A prosthetic hand turns on its forearm through a friction clutch. This part is the rubbing face that turns with the hand and presses on the end of a fixed brass housing.
- Datum: the housing's lower end face, 28 mm bore and 37.4 mm outside.
- The hub through the middle is aluminium, 27.95 mm in diameter, with two flats 26 mm apart. The flats reach 1.2 mm below the datum and must drive the part.
- A disc spring presses from below with 700 N, on a rim 35.5 mm in diameter.
- The surrounding bore is 36.8 mm.
- Friction on this face is about 1.35 N m, and the wearer turns the joint by hand many times a day.
- Indoor and outdoor use, -5 to 45 °C, with some sweat and damp.
- 300 a year.

The part is a flat ring that has to be driven without being fixed, so I cut it from 1.5 mm stainless 304 sheet by laser. That needs no tool, and the sheet is already flat and resists sweat.

The outside is 36 mm: wide enough to carry the spring's 35.5 mm rim, and 0.4 mm clear of the bore all round. The hole copies the hub with 0.2 mm added across the flats, 26.2 mm. The washer can then slide up the hub and lie flat on the housing under the spring's push.

The flats' corners lie about 5.1 mm from their middle, so 1.35 N m puts some 130 N on each of two corners. At 1.5 mm the sheet is thicker than the 1.2 mm of flat, so all of the flat's height drives. The rubbing ring is 3.9 mm wide. Tumbling takes off the laser's burr, which would score the brass.

The part in OpenSCAD (millimetres):

```openscad
// Clutch washer. Turns with the hub; the disc spring presses it up against the housing.
// z = 0 is its lower face, on the spring; the housing's end face, the datum, is at z = 1.5.

$fn = 96;

hub_d = 28;
hub_flats = 26;
clutch_d = 36;
clutch_thick = 1.5;
clutch_play = 0.2;
eps = 0.01;

// The section of a shaft at its two flats.
module flatted(d, across) {
    intersection() {
        circle(d = d);
        square([2 * d, across], center = true);
    }
}

difference() {
    cylinder(d = clutch_d, h = clutch_thick);
    translate([0, 0, -eps])
        linear_extrude(clutch_thick + 2 * eps)
            rotate(90)
                flatted(hub_d + clutch_play, hub_flats + clutch_play);
}
```
